Under the front edge of a truck's sinking step plate hangs an apron that closes the gap down to a laser scanner's slot; 120 are needed a year. The plate's front edge is a V, 15 degrees each side, with a 150 mm radius at its point, and the plate is 597 mm wide; its underside is 310 mm above the floor and sinks 3 mm under a foot. Nothing may hang below 212 mm, where the scanner looks out, and fixed side bands end 300 mm each side of the middle.

The scanner's view sets the height. From the plate's underside at 310, less 3 mm of travel, down to 212 leaves 95 mm. Pressed down, the apron's lower edge is level with the slot's top and hides no ray.

It is one strip of 3 mm S235, laser-cut and rolled to the plate's V with the same 150 mm outer radius. One piece avoids a seam at the point, where people would see it and knock against it. Welded under the plate, it also stiffens the unsupported front edge, since a strip standing 95 mm deep hardly bends.

The ends stop 298.5 mm from the middle, in line with the plate, so there is a 1.5 mm gap across to the fixed bands and the apron moves without rubbing. Edges are broken 0.3 mm, because shoes and hands touch them and paint holds poorly on a sharp corner.

The part in FreeCAD (millimetres):

```python
"""Tread nose: the apron under the step plate. z = 0 is its lower edge, 215 above the floor with the plate up; x runs forward, and the V's sides would meet at x = 1008."""

import math
import FreeCAD as App
import Part
from FreeCAD import Vector


def cos(degrees):
    return math.cos(math.radians(degrees))


def sin(degrees):
    return math.sin(math.radians(degrees))


def tan(degrees):
    return math.tan(math.radians(degrees))


EDGE_BREAK = 0.3  # on edges that a hand meets; sheets too large for the tumbler are brushed by hand before the coat
SKIN = 3
SEAM = 1.5
SLOT_HIGH = 212
DECK = 310
NOSE = 1008
SWEEP = 15
APEX_R = 150
TREAD_HALF = 300


def nose_x(y):
    """The platform's V at a distance y from the middle."""
    return NOSE - abs(y) * tan(SWEEP)


def nose_band(half, high):
    centre = Vector(NOSE - APEX_R / cos(SWEEP), 0, 0)
    right = Vector(cos(SWEEP), -sin(SWEEP), 0)
    left = Vector(cos(SWEEP), sin(SWEEP), 0)
    ahead = Vector(1, 0, 0)
    inner_r = APEX_R - SKIN

    # outer face
    a = Vector(nose_x(half), -half, 0)
    b = centre + right * APEX_R
    c = centre + left * APEX_R
    d = Vector(nose_x(half), half, 0)
    # inner face
    e = d - left * SKIN
    f = centre + left * inner_r
    g = centre + right * inner_r
    h = a - right * SKIN

    section = Part.Wire([
        Part.LineSegment(a, b).toShape(),
        Part.Arc(b, centre + ahead * APEX_R, c).toShape(),
        Part.LineSegment(c, d).toShape(),
        Part.LineSegment(d, e).toShape(),
        Part.LineSegment(e, f).toShape(),
        Part.Arc(f, centre + ahead * inner_r, g).toShape(),
        Part.LineSegment(g, h).toShape(),
        Part.LineSegment(h, a).toShape(),
    ])
    return Part.Face(section).extrude(Vector(0, 0, high))


def tread_nose_blank():
    return nose_band(TREAD_HALF - SEAM, DECK - SKIN - SLOT_HIGH)


blank = tread_nose_blank()
t = SKIN

# the upright edges near the middle are only where the bend runs into the flats
square = [e for e in blank.Edges if e.BoundBox.ZLength < 1 or abs(e.CenterOfMass.y) > APEX_R]
along = [e for e in square if not math.isclose(e.Length, t, abs_tol=0.001)]

result = blank.makeChamfer(EDGE_BREAK, along)
Part.show(result)
```
